This flap closes the side outlet of a mower deck by itself, stops thrown stones, and lies on a removable chute when one is fitted; it lives in sun and wet grass, and 50,000 are needed a year. From its hinge, a 6 mm shaft in bracket ears 128 mm apart over their outer faces, the deck's top lies 16 mm below, and the outlet, 192 mm wide, lies 64 to 104 mm below in a round wall of 268 mm radius whose axis is 190 mm inward. A torsion spring on the shaft fills 30 to 56 mm rearward of the middle, the flap must lift past upright, and the chute has a 5 mm slot 101.5 mm rearward of the middle, 90 to 120 mm out, for anything that hangs there.

The outlet is wide and low in a curved wall, so the flap is a hood rather than a plate. It widens from 170 mm at the hinge to 226 mm, and its outer edge hangs 68 mm below the hinge line. Turned down by 25° it covers the outlet to about 10 mm below its lower edge.

I mould it in PP with 2.5 mm walls. The stepped field on its outside stiffens the broad face. One rib, 1.8 mm thick at its lower edge and about 3 mm at its root, hangs 101.5 mm rearward of the middle: it closes the gap behind the outlet, and drops into the chute's slot when the chute is fitted. Its root is thicker than the wall, so a sink mark will show on the border above it.

Two lugs outside the bracket's ears take the shaft. Their heels meet the deck when the flap is fully raised, so the hinge needs no other stop. The top is cut away round the bracket and the spring. Two slides form the heels and the shaft holes.

The part in CadQuery (millimetres):

```python
"""Side flap."""

from math import radians, tan

import cadquery as cq


def both(half):
    """An outline, from its half on one side of the x axis."""
    return [*half, *((x, -y, *rest) for x, y, *rest in reversed(half) if y)]


SIDES = -1, 1
SIDE = "XZ"
WALL = 2.5
DRAFT = 1
PLAY = 0.2
ROD_D = 6
FLAP_HALF = 84
FLAP_TOP = 5
FLAP_SPRING_Y = -56
FLAP_RIM, FLAP_RIB_Y = -68.2, -101.5  # the rib closes on the deck behind the opening
EAR_Y = 64


def sketch(corners, inset=0):
    """A wire through corners (x, y) or (x, y, radius), moved in by inset."""
    wire = cq.Wire.makePolygon([cq.Vector(*c[:2]) for c in corners], close=True)
    for x, y, radius in (c for c in corners if any(c[2:])):
        corner = min(wire.Vertices(), key=lambda v: (v.Center() - cq.Vector(x, y)).Length)
        wire = wire.fillet2D(radius, [corner])
    return wire.offset2D(-inset, "intersection")[0] if inset else wire


def rect(x0, x1, y0, y1):
    return sketch([(x0, y0), (x1, y0), (x1, y1), (x0, y1)])


def pad(wire, start, end, taper=0, plane="XY"):
    """Extrudes a sketch from start to end, drawing in by taper."""
    if taper < 0:  # start from the wide end, which keeps the corners sharp
        wire = wire.offset2D(abs(end - start) * tan(radians(-taper)), "intersection")[0]
        start, end, taper = end, start, -taper
    base = cq.Workplane(plane).workplane(offset=start)
    return base.newObject([wire.moved(base.plane.location)]).toPending().extrude(end - start, taper=taper)


def flap_form(t=0):
    plan = both([(-13, FLAP_HALF + 1), (15, FLAP_HALF + 1, 20), (85, 113, 30), (135, 113)])
    steps = [(42, FLAP_TOP), (45, 2), (64, 2), (67, -1), (92, -1, 8), (99, -19), (103, -21), (109, -40), (113, -42), (124, -80)]
    profile = sketch([(-12, -90), (-10, 10, 8), (20, 10, 40), (97, 3, 12), (132, -90)], t)
    form = pad(sketch(plan, t), -80 - t, 12, DRAFT).intersect(pad(profile, -120, 120, plane=SIDE))

    # the stepped field between the borders
    field = pad(sketch([(-20, FLAP_TOP), *steps, (150, -80), (150, 20), (-20, 20)], -t), -120, 120, plane=SIDE)
    straight = pad(sketch(both([(-20, FLAP_HALF - 17), (150, FLAP_HALF - 17)]), -t), -85, 20, -2)
    flared = pad(sketch(both([(-20, 52.5), (85, 96), (150, 96)]), -t), -85, 20, -2)
    return form.cut(field.intersect(straight.union(flared)))


# the skin of the form, one wall thick
flap = flap_form().cut(flap_form(WALL))
flap = flap.intersect(
    pad(
        sketch([(-20, -7), (20, -7), (50, 0), (80, -14), (118, FLAP_RIM), (140, FLAP_RIM), (140, 20), (-20, 20)]),
        -120, 120, plane=SIDE,
    )
)

rib = (
    pad(rect(60, 140, FLAP_RIB_Y - 0.9, FLAP_RIB_Y + 0.9), FLAP_RIM, 10, -0.55)
    .intersect(pad(sketch([(76, 6), (78, -22), (99, FLAP_RIM, 2), (140, FLAP_RIM), (140, 6)]), -120, 120, plane=SIDE))
    .intersect(flap_form(1))
)
flap = flap.union(rib)

opening = pad(rect(-20, 10, -EAR_Y - PLAY, EAR_Y + PLAY), 12, -10, -DRAFT).union(
    pad(rect(0, 30, -EAR_Y - PLAY, FLAP_SPRING_Y + 30), 12, -10, -DRAFT)
)
flap = flap.cut(opening)

for s in SIDES:
    ear = sketch([(-7, -6, 5), (6, -6, 5), (6, 6), (-15, 10)])  # its heel stops on the deck
    flap = flap.union(pad(ear, s * (FLAP_HALF - 2), s * (FLAP_HALF + 1), plane=SIDE))

flap = flap.cut(cq.Workplane(SIDE).circle((ROD_D + 0.3) / 2).extrude(100, both=True))

result = flap
```
